We need a lid for the end-stop channel on a palletizing robot's base, 400 a year. Take the channel's centre as datum, x toward the robot's axis and y along the channel. The channel is 60 mm wide (x), 380.5 long and 58 deep, with 24 mm walls all round and a flat top that may be tapped. A greased steel dog, 57.15 mm high, slides in it. The dog's finger leaves through a gate in the inner wall, at x = +30, and is pushed sideways there, which tries to tip the dog upward. The gate is 300 mm long, in the middle of that wall, and open from 23 mm above the channel's floor to the top. The lid must hold the dog down and keep carton dust out of the grease. A nose on the turret sweeps past, from 28 to 76 mm above the channel's floor. Its tip comes to x = 37 at the middle of the channel, and nothing of yours may touch it. The lid comes off to renew the stop.

The lid has to close the channel yet stay out of the nose's sweep, so it cannot rest on the inner wall. I end it at x = 28, 9 mm short of the nose and 2 mm short of the channel's inner face. Its other three edges are flush with the bed, which makes a plate 82 x 428.5 mm.

It keeps off the dust that falls from above, but not all dust. The gate stays open under the free edge, 300 mm long and 58 − 23 = 35 mm high, because finger and nose need it, and so does the 2 mm slot at each end of it. A flat lid cannot close the gate, so some dust will get into the grease between services. I therefore have the lid taken off at each service of the robot, and the channel wiped out and greased afresh. The program's heading notes this for the robot's service plan.

Ending short of the inner wall leaves one long edge free, and the dog can push up near it. I therefore use 6.35 mm S235 rather than thin sheet. The dog has 58 − 57.15 = 0.85 mm of play under it, enough to slide and too little to tip out.

Six M6 screws hold it: four along the outer wall, and one in each end wall, close to the free edge. The plate is flat, so laser cutting gives outline and 6.6 mm holes in one step. It is then painted.

CAD program (build123d, mm):

```python
"""Stop cover. x and y run from the channel's centre; z = 0 is the lid's underside, 58 mm above the channel's floor.

The gate under its free edge stays open to dust. For the service plan: at each service take the lid off, wipe the channel out and grease it afresh.
"""

from build123d import *

END_MILL = 15.875
PITCH = {3: 0.5, 4: 0.7, 5: 0.8, 6: 1, 8: 1.25, 10: 1.5, 12: 1.75, 16: 2, 20: 2.5}
CLEAR = {3: 3.4, 4: 4.5, 5: 5.5, 6: 6.6, 8: 9, 10: 11, 12: 13.5, 16: 17.5, 20: 22}
SHEET = 6.35
DOWN = Rot(90, 0, 0)
AHEAD = Rot(0, 90, 0)


def lift(seat, z):
    return seat * Pos(0, 0, z)


DOG_TRAVEL = 61
DOG_FOOT = (59.6, 82.55, 57.15)
CRUSH_SLEEVE = (44, 4, 75, 88)  # outside, wall, hollow length, length
CHANNEL = (60, 2 * (DOG_TRAVEL + CRUSH_SLEEVE[3]) + DOG_FOOT[1], 58)
CHANNEL_WALL = 24
BED = (CHANNEL[0] + 2 * CHANNEL_WALL, CHANNEL[1] + 2 * CHANNEL_WALL)
STOP_COVER_X = (-BED[0] / 2, CHANNEL[0] / 2 - 2)
STOP_COVER_SCREWS = [Pos(STOP_COVER_X[0] + 12, y) for y in (-180, -60, 60, 180)] + [Pos(STOP_COVER_X[1] - 12, way * (BED[1] - CHANNEL_WALL) / 2) for way in (1, -1)]


def turned(profile, at=Location()):
    """A solid of revolution from its half section (r, z)."""
    with BuildPart() as body:
        with BuildSketch(Plane(at * DOWN)):
            Polygon(*profile, align=None)
        revolve(axis=Axis(at.position, Plane(at).z_dir))
    return body.part


def tube(d, bore, z0, z1, at=Location()):
    return turned([(bore / 2, z0), (d / 2, z0), (d / 2, z1), (bore / 2, z1)], at)


def block(size, z0, z1, at=Location(), r=0):
    with BuildPart() as bar:
        with BuildSketch(Plane(lift(at, z0))):
            RectangleRounded(*size[:2], r) if r else Rectangle(*size[:2])
        extrude(amount=z1 - z0)
    return bar.part


def pilot_depth(cut):
    return cut.depth + (3 * PITCH[cut.d] if cut.kind == "tap" else 0)


def cutter(cut):
    r, deep = cut.d / 2, pilot_depth(cut)
    if cut.kind in ("flat", "pocket"):
        return block((cut.d, cut.inner), 0, cut.depth + 1, cut.at, END_MILL / 2)
    if cut.kind == "side":
        return block((END_MILL, cut.inner), -r, r, lift(cut.at, END_MILL / 2) * AHEAD, END_MILL / 2 - 0.01)
    if cut.kind in ("face", "sink"):
        return tube(cut.d, 0, 0, cut.depth + 1, cut.at)
    if cut.kind == "groove":
        return tube(cut.d + cut.inner, cut.d - cut.inner, -deep, 0, cut.at)
    if cut.lead:
        return turned([(0, -deep), (r, -deep), (r, -cut.lead), (r + cut.lead, 0), (0, 0)], cut.at)
    if cut.kind in ("bore", "drill", "ream"):
        return tube(cut.d, 0, -deep, 0, cut.at)
    return turned([(0, -deep), (cut.inner / 2, -deep), (cut.inner / 2, -cut.depth), (r, -cut.depth), (r, 0), (0, 0)], cut.at)


def machine(cuts):
    """Takes the features out of the piece that is being built."""
    for kind in ("face", "flat", "pocket", "side", "bore", "groove", "sink", "drill", "ream", "tap"):
        if tools := [cutter(cut) for cut in cuts if cut.kind == kind]:
            add(tools, mode=Mode.SUBTRACT)


def span(xs, ys):
    return [(xs[0], ys[0]), (xs[1], ys[0]), (xs[1], ys[1]), (xs[0], ys[1])]


def both(wide):
    return -wide / 2, wide / 2


outline = span(STOP_COVER_X, both(BED[1]))
thick = SHEET
holes = [(STOP_COVER_SCREWS, CLEAR[6])]
windows = ()
r = 8
cuts = ()

with BuildPart() as plate:
    with BuildSketch() as blank:
        Polygon(*outline, align=None) if len(outline) > 2 else Rectangle(*outline)
        if r:
            fillet(blank.vertices(), r)
        for places, d in holes:
            with Locations(*places):
                Circle(d / 2, mode=Mode.SUBTRACT)
        for x, y, wide, high in windows:
            with Locations((x, y)):
                RectangleRounded(wide, high, 5, mode=Mode.SUBTRACT)
    extrude(amount=thick, dir=(0, 0, 1))
    machine(cuts)

result = plate.part
```
